Inside a tape reel's hub, this part passes a drive chuck's upward push to a brake. Heights are from the top of the hub's floor. Three holes, 3.2 x 3.0 mm, lie between 15.2 and 18.4 mm radius, 120 degrees apart; through them the chuck's teeth push from 3.4 mm below, over 1.4 mm. On the axis, 2.63 mm up, waits the brake's flat stainless plate, loaded down with up to 3.3 N. The brake stands still while this part turns with the reel for 260 complete tape fills, at up to 45 °C. The brake's tooth crests hang 2.4 mm up at 16 to 18 mm radius and can tilt 0.5 mm lower. Between the holes, raised teeth on the hub start at 15.9 mm radius. The call is for 2,000,000 yearly.

It is a thrust bearing as much as a lifter, so I use acetal, which slides well on steel unlubricated. One moulding carries three legs, a plate and a pad.

The legs are 2.8 x 2.6 mm, with 0.2 mm of play in the holes, and reach down 3.4 mm to the chuck's teeth. A 1.8 mm three-armed plate joins them; its straight sides pass inside the hub's raised teeth. Beyond 15 mm radius the arms thin to 1.2 mm, which gives the tilting brake teeth 1.2 mm of room instead of 0.6.

The pad is flat and only 4.5 mm across. At 3.3 N and a friction of 0.2 it drags with 2/3 x 0.2 x 3.3 x 2.25 = 1 N·mm, hardly felt by the tape. The price is 0.2 MPa on a small face, and its wear comes straight off the brake's lift; that needs a life test.

CAD program (OpenSCAD, mm):

```openscad
// Brake release.

$fn = 96;

HEIGHT = 21.5;
RIB = 1.2;
DRAFT = 0.6;
PLAY = 0.2;
INSIDE_R = 0.5;
MID = HEIGHT / 2;
HUB_D = 44;
HUB_WALL = 2.6;
FLANGE_GAP = 12.9;
TIPS = 0.2;
LIFT = 0.7;
LOCK_R = [16, 18];
LOCK_H = 0.7;
LOCK_Z = 5.9;
TOOTH_FILL = 0.95;  // a tooth's share of the pitch at its root
DECK = MID - LIFT - FLANGE_GAP / 2;
BORE_R = HUB_D / 2 - HUB_WALL;
RELEASE_T = 1.8;
LEG_R = [15.4, 18.2];
LEG_W = 2.6;
THRUST_D = 4.5;
BRAKE_Z = LOCK_Z + (2 * TOOTH_FILL - 1) * LOCK_H;
PIVOT_T = 0.3;
eps = 0.01;

corners = [
    for (a = [0, 120, 240], y = [-LEG_W / 2 - PLAY, LEG_W / 2 + PLAY])
        [
            LEG_R[1] * cos(a) - y * sin(a),
            LEG_R[1] * sin(a) + y * cos(a)
        ]
];

// the arms' ends run clear under the brake's teeth
module clearance() {
    translate([0, 0, RIB])
        linear_extrude(RELEASE_T - RIB + eps)
            difference() {
                circle(r = BORE_R);
                circle(r = LOCK_R[0] - 1, $fn = 360);
            }
}

module leg() {
    h = DECK - TIPS;
    mirror([0, 0, 1])
        hull()
            for (x = [LEG_R[0] + INSIDE_R, LEG_R[1] - INSIDE_R],
                 y = [-LEG_W / 2 + INSIDE_R, LEG_W / 2 - INSIDE_R])
                translate([x, y, 0])
                    cylinder(h = h, r1 = INSIDE_R, r2 = INSIDE_R - h * tan(DRAFT));
}

// the thrust pad that turns on the pivot plate
module thrust_pad() {
    h = BRAKE_Z - PIVOT_T - DECK - RELEASE_T;
    translate([0, 0, RELEASE_T])
        cylinder(h = h, r1 = THRUST_D / 2, r2 = THRUST_D / 2 - h * tan(DRAFT));
}

module release() {
    difference() {
        linear_extrude(RELEASE_T) polygon(corners);
        clearance();
    }
    for (a = [0, 120, 240])
        rotate(a) leg();
    thrust_pad();
}

release();
```
